A 4 kg cassette holder bolts to the front of this part, which joins it to a horizontal shaft and lets it be levelled by 1°. Measured from the holder's face, the 18 mm shaft nose ends 7 mm behind, with an M10 thread in its centre and, for turning it, a notch 3.04 mm wide and 3.9 deep that is open outward from radius 5.7; the holder has four M6 threads on a 35 mm circle, one in line with the notch, 3 mm key holes at the same angles on a 53 mm circle, and a 20 mm centre bore. The load is 40 N with 2 N m of torque, 4.2 N m if the holder jams; the fixed structure starts 61 mm behind the face, the air is clean, and 200 are made a year.

The levelling threads are turned again and again, and a coating would rub off in them. That points to bare 303 stainless, turned on both faces and then drilled.

Four M5 jack-screw threads lie behind the holder's key holes. With the rim at 62 mm they keep 2 mm of metal outside them. The M6 screws come from behind through 7.2 mm holes, loose enough for the holder to tilt.

The disc is 11 mm thick: a 7 mm floor under the M10 screw and a 4 mm recess that centres on the nose. A pressed 3 mm pin at radius 7.4 enters the notch. If the M10 screw's friction is ignored, 4.2 N m puts 570 N on the pin, or 80 MPa in shear. Its hole keeps 0.8 mm of wall to the 10.2 mm centre bore.

CAD program (CadQuery, mm):

```python
"""Output flange. The outer face is z = 0."""

import cadquery as cq

EDGE = 0.3  # broken edge
LEAD = 0.5  # lead-in chamfer
PIN_TIGHT = 2.98
FLANGE_D = 62
FLANGE_T = 11
FLANGE_HOLES, FLANGE_CIRCLE, FLANGE_HOLE_D, FLANGE_SINK_D, FLANGE_SINK_ANGLE = 4, 35, 7.2, 11, 120
JACK_CIRCLE = 53
FLANGE_BORE, FLANGE_RECESS = 10.2, 4
DRIVE_PIN_R = 7.4
DRIVE_PIN_IN = 3.8
SHAFT_D = 18
PIN_ROOM = 0.8  # a dowel's hole runs this far past it
FLANGE_FLOOR = FLANGE_T - FLANGE_RECESS

flange = (
    cq.Workplane("XY")
    .circle(FLANGE_D / 2)
    .extrude(FLANGE_T)
    .edges("%CIRCLE")
    .chamfer(LEAD)
    .faces(">Z")
    .workplane(origin=(0, 0, 0))
    .cboreHole(FLANGE_BORE, SHAFT_D, FLANGE_RECESS)
    .faces(">Z")
    .edges(cq.selectors.RadiusNthSelector(0))
    .chamfer(EDGE)
)

flange = (
    flange.faces("<Z")
    .workplane(origin=(0, 0, 0))
    .polarArray(FLANGE_CIRCLE / 2, 0, 360, FLANGE_HOLES)
    .cskHole(FLANGE_HOLE_D, FLANGE_SINK_D, FLANGE_SINK_ANGLE)
    .faces("<Z")
    .workplane(origin=(0, 0, 0))
    .polarArray(JACK_CIRCLE / 2, 0, 360, FLANGE_HOLES)
    .cskHole(5, 5 + 2 * EDGE, 90)
)

drive_pin_hole = (
    cq.Workplane("XY", origin=(DRIVE_PIN_R, 0, FLANGE_FLOOR))
    .circle(PIN_TIGHT / 2)
    .extrude(-(DRIVE_PIN_IN + PIN_ROOM))
)

result = flange.cut(drive_pin_hole)
```
